This is the small gear on a robot's waist motor. It drives a 76-tooth spur gear of module 2, 20 degree pressure angle, with its axis 100 mm from the motor's.

All depths are below the motor's mounting face. The big gear's teeth lie between 26 and 40. The motor shaft is 19 mm in diameter with a 6 mm key that stands 2.5 proud; it starts from a 23 mm shoulder at 11 and ends at 33, with an M6 thread in its end. The end washer is the robot's usual one, 22 mm across and 4 thick. The room round your gear is 62 mm in diameter and has its floor at 46.

Peak motor torque is 12 N m, and top speed is 3,005 rpm, reversing all day in grease. Total play at the teeth should be 0.06 mm, half of it taken from each gear. The motor goes in from above with the gear already on it. We need 300 a year.

The centre distance settles the tooth count: 2 × 100 / 2 − 76 = 24 teeth, with a pitch diameter of 48 and 52 over the tips. That passes the 62 mm room.

At 12 N m the teeth carry 12 / 0.024 = 500 N. Over 14 mm of face that bends them with roughly 50 MPa. It presses their flanks with about 470 MPa, or 530 with 30% more load for shock. 42CrMo4 at about 30 HRC bears some 700 there for good, so it is enough. I turn the blank, grind its seat and hob the teeth last, with 0.03 mm taken off for play. No hardening follows, so nothing warps.

The teeth are 16 wide, 1 mm past the mating gear on each side. A 34 mm hub carries the piece up to the shaft's shoulder, 30 long in all. The keyway leaves over 4 mm of hub at its corners.

At the lower end a recess, 23 across and 7 deep, sinks an end washer and half of its screw's head, which keeps them off the floor. The bore is 1 mm longer than the shaft there, so the washer clamps the gear and not the shaft.

The part in CadQuery (millimetres):

```python
"""Pinion. z = 0 is its lower end, 41 below the motor's mounting face; z points up toward the motor."""

import math
import cadquery as cq


def polar(r, angle):
    return (r * math.cos(math.radians(angle)), r * math.sin(math.radians(angle)))


LEAD_IN = 0.5
MOTOR_SHAFT = 19
MOTOR_KEY = 6
KEY_PROUD = {5: 2, 6: 2.5}  # DIN 6885
WASHER = 22
MODULE = 2
PINION_TEETH = 24
BACKLASH = 0.03
PINION_WIDTH = 16
PINION_LONG = 30
PINION_HUB = 34
PINION_RECESS = 7


def chamfered(profile):
    """A turned profile of (diameter, z) or (diameter, z, chamfer) as plain (radius, z) points."""
    points, result = [cq.Vector(p[0] / 2, p[1]) for p in profile], []
    for k, (given, point) in enumerate(zip(profile, points)):
        if len(given) == 2:
            result.append(point)
        else:
            result += [point + (other - point).normalized() * given[2] for other in (points[k - 1], points[(k + 1) % len(points)])]
    return [(p.x, p.y) for p in result]


def spun(profile):
    return cq.Workplane("XZ").polyline(chamfered(profile)).close().revolve(360, (0, 0), (0, 1))


def tooth_gaps(teeth, high):
    """The gaps of a 20 degree involute spur gear with a tooth on +X."""
    pitch = MODULE * teeth / 2
    base, root = pitch * math.cos(math.radians(20)), pitch - 1.25 * MODULE
    involute = lambda r: math.degrees(math.tan(math.acos(base / r)) - math.acos(base / r))
    half = lambda r: 90 / teeth + math.degrees(BACKLASH / 2 / pitch) + involute(r) - involute(pitch)
    radii = [base + (pitch + 1.2 * MODULE - base) * k / 5 for k in range(6)]
    right, left = [[polar(r, hand * half(r)) for r in radii] for hand in (-1, 1)]
    gap = (
        cq.Workplane("XY")
        .moveTo(*polar(root, -half(base)))
        .lineTo(*right[0])
        .spline(right[1:], includeCurrent=True)
        .lineTo(*left[-1])
        .spline(left[-2::-1], includeCurrent=True)
        .lineTo(*polar(root, half(base)))
        .close()
        .extrude(high)
        .val()
    )
    return (
        cq.Workplane("XY")
        .polarArray(0, 180 / teeth, 360, teeth)
        .eachpoint(lambda loc: gap.moved(loc))
    )


PINION = [(MODULE * (PINION_TEETH + 2), 0, 0.5), (MODULE * (PINION_TEETH + 2), PINION_WIDTH, 0.5), (PINION_HUB, PINION_WIDTH), (PINION_HUB, PINION_LONG, 0.5),
          (MOTOR_SHAFT, PINION_LONG, LEAD_IN), (MOTOR_SHAFT, PINION_RECESS), (WASHER + 1, PINION_RECESS), (WASHER + 1, 0, 0.3)]

keyway_top = MOTOR_SHAFT / 2 + KEY_PROUD[MOTOR_KEY] + 0.3
keyway = cq.Workplane("XY").box(keyway_top, MOTOR_KEY, PINION_LONG, centered=(False, True, False))

result = spun(PINION).cut(tooth_gaps(PINION_TEETH, PINION_WIDTH)).cut(keyway)
```
